Inside a walking robot's leg, a servo pushed in from below needs something to bear against at its upper end, and this shelf takes that push, at most the robot's weight of 2.7 N. Taking the leg's vertical centre line and the ankle axis as datum, the case ends 16.5 mm up; its ear stands higher, from 8 to 5.5 mm forward; the side walls are 12.4 mm apart, with 3.2 mm square mortises 18 mm up, centred 1 mm forward and 5 mm back, those in the inner wall open at the top into the slot where the lead leaves; and the rear wall's inner face is 12 mm back. Before the servo goes in, a driver for a screw with a 3.2 mm head must pass up the centre line, and a plug 7.6 × 2.5 mm must pass with its lead; 600 a year, used indoors.

The shelf has to block the servo yet leave the middle of the leg open, so it is a U with its mouth to the rear. The opening is 8.4 mm wide for the 7.6 mm plug, and starts 2.3 mm forward of the centre line, which gives the driver the same room as a 4.6 mm hole.

What remains is a 3 mm bar in front and two arms 2 mm wide. The front edge is 5.3 mm forward, 0.2 mm behind the servo's ear, so it also keeps the servo from sliding back. The rear edge stops 3 mm short of the wall.

Laser-cut 3 mm birch plywood, centred on the mortises, has its underside exactly at the case's end. Two 3 mm tenons on each side are glued into the walls and carry the 2.7 N. The inner wall has no wood above its tenons, so there the glue alone takes half the push: 1.35 N on four flanks of 3 × 3 mm is 0.04 N/mm², and wood glue holds well over 1 N/mm².

CAD program (CadQuery, mm):

```python
"""Leg shelf. The origin lies on the leg's centre line at the shelf's underside, 16.5 above the ankle axis; -y is forward."""

import cadquery as cq


def row(count, pitch, middle=0.0):
    """Evenly spaced places about a middle."""
    return [middle + (k - (count - 1) / 2) * pitch for k in range(count)]


def both(distance):
    return [-distance, distance]


T = 3  # birch plywood
PLAY = 0.2  # gap behind the servo's upper lug; the walls' mortises are wider than the tenons by as much, for the glue
LUG_T = 2.5
LUG_DROP = 4
LEG_W = 18.4
LEG_D = 30
LEG_ROOM_W, LEG_ROOM_D = LEG_W - 2 * T, LEG_D - 2 * T
SHELF_FINGERS = row(2, 2 * T, 2)
SHELF_GAP = 3  # behind the shelf
SHELF_WAY = 8.4  # through the shelf, for the lead, its plug and the driver of the hip's centre screw
DRIVER_HOLE = 4.6  # passes a 2 mm screw's head and its driver
FROM_EDGE = (True, False, False)


def grid(xs, ys):
    return [(x, y) for x in xs for y in ys]


front = LUG_DROP + LUG_T + PLAY - LEG_ROOM_D / 2  # the servo's upper lug slides up in front of it
fingers = (
    cq.Workplane("XY")
    .pushPoints(grid(both(LEG_W / 2 - T / 2), SHELF_FINGERS))
    .rect(T, T)
    .extrude(T)
)
way = (
    cq.Workplane("XY", origin=(0, -DRIVER_HOLE / 2, 0))
    .box(SHELF_WAY, LEG_ROOM_D, T, centered=FROM_EDGE)
    .edges("|Z")
    .fillet(1.5)
)
shelf = (
    cq.Workplane("XY", origin=(0, front, 0))
    .box(LEG_ROOM_W, LEG_ROOM_D / 2 - SHELF_GAP - front, T, centered=FROM_EDGE)
    .union(fingers)
    .cut(way)
)

result = shelf
```
